- Lets a small wheeled truck swivel under a tray car, 40° each way, and carries the car's weight.
- Datum: swivel axis; top of the truck's steel plate z = 0.
- A steel pin of 5.88 mm rises from the truck through a 6.4 mm hole in that plate.
- The car's floor is aluminium, 2 mm thick, from z = 3 to z = 5, with a reamed 10 mm hole.
- A steel washer lies on top of the floor, under a clip.
- A stop screw's head comes within 17.5 mm of the axis.
- Load: up to 53 N down, often off centre, when a guest's hand presses above one truck; up to 32 N sideways.
- No grease, since food is near; the car is washed daily.
- Four per train, 800 a year.

Without grease, and washed every day, the swivel needs a plastic that slides dry on steel and takes up little water: acetal. The piece is round and small, so it is turned and reamed in one chucking.

A 10 mm barrel presses into the floor by 0.06 mm and ends flush with its top. The press closes the bore by about as much, so a 6 mm bore still leaves some 0.06 mm on the pin.

The flange fills the 3 mm between plate and floor. It is 28 mm across, which gives an off-centre load a wide base and stays 3.5 mm from the stop screw's head. Pressure is only 53 N / 584 mm² = 0.09 MPa.

Sideways, the pin bears only where the press has closed the bore, over the floor's 2 mm: 32 / (2 × 6) = 2.7 MPa, still low for acetal. A small bevel on the barrel starts it in its hole.

The model, in CadQuery:

```python
"""Pivot bush. The top of the truck's plate, z = 0 in the brief, lies at z = 38 here."""

import cadquery as cq

CHASSIS_T = 2
CHASSIS_Z = 41
TRUCK_TOP = 35
PLATE_T = 3
PIVOT_D = 6
BUSH_D = 10
BUSH_FLANGE = 28
PRESS = 0.06


def flanged_bush(bore, d, flange, foot, shoulder, top, press=PRESS):
    return [(bore, foot), (flange, foot), (flange, shoulder), (d + press, shoulder), (d + press, top - 0.4), (d - 0.4, top), (bore, top)]


PIVOT_BUSH = flanged_bush(PIVOT_D, BUSH_D, BUSH_FLANGE, TRUCK_TOP + PLATE_T, CHASSIS_Z, CHASSIS_Z + CHASSIS_T)

result = (
    cq.Workplane("XZ")
    .polyline([(d / 2, z) for d, z in PIVOT_BUSH])
    .close()
    .revolve(360, (0, 0, 0), (0, 1, 0))
)
```
